This part leads steam from a household oven, at up to 260 °C, to an outlet box above and behind it. From the point where its axis meets the inner face of the oven's 1 mm rear wall, which has a 30 mm hole, the outlet lies on a vertical axis 123 mm further back, through a 30.4 mm hole in a floor 315 to 316 mm up. On the way it passes 25 mm of insulation and wall, and a 32 mm hole in a deck 105 mm up; a flat back panel stands 143 mm behind the datum. It carries no load but its own weight, and 3,000 are needed a year.

The two holes are at right angles to each other, so one bent tube does the job without a joint that could leak steam into the insulation. I take stainless 304, since the steam is hot, wet and carries food acids, in 30 × 1.5 mm tube. It fills the wall's hole, passes the deck with 1 mm all round, and stays 5 mm clear of the back panel.

The bend has a radius of 60 mm, two diameters, which an ordinary tube bender makes without much flattening. It leaves 67 mm straight at the oven end, so the bend begins well behind the insulation. The tube reaches 4 mm into the oven, enough to expand and flare it in the wall's hole, and ends 4 mm above the outlet box's floor. It is cut, bent once and left uncoated.

CAD program (FreeCAD, mm):

```python
"""Flue. The brief's datum, on the inner face of the oven's rear wall, is at (0, 502, 600); y runs to the rear and z up."""

import math

import FreeCAD as App
import Part
from FreeCAD import Vector

TOP = 914
OVEN_BACK = 502
FLUE_Z = 600
FLUE_Y = 625
FLUE_D = 30
FLUE_R = 60
FLUE_WALL = 1.5

start = Vector(0, OVEN_BACK - 4, FLUE_Z)
bend_start = Vector(0, FLUE_Y - FLUE_R, FLUE_Z)
bend_mid = Vector(
    0,
    FLUE_Y - FLUE_R + FLUE_R * math.sin(math.radians(45)),
    FLUE_Z + FLUE_R - FLUE_R * math.cos(math.radians(45)),
)
bend_end = Vector(0, FLUE_Y, FLUE_Z + FLUE_R)
end = Vector(0, FLUE_Y, TOP + 6)

path = Part.Wire([
    Part.LineSegment(start, bend_start).toShape(),
    Part.Arc(bend_start, bend_mid, bend_end).toShape(),
    Part.LineSegment(bend_end, end).toShape(),
])


def rod(radius):
    profile = Part.Wire([Part.makeCircle(radius, start, Vector(0, 1, 0))])
    return path.makePipeShell([profile], True, False)


result = rod(FLUE_D / 2).cut(rod(FLUE_D / 2 - FLUE_WALL))
Part.show(result)
```
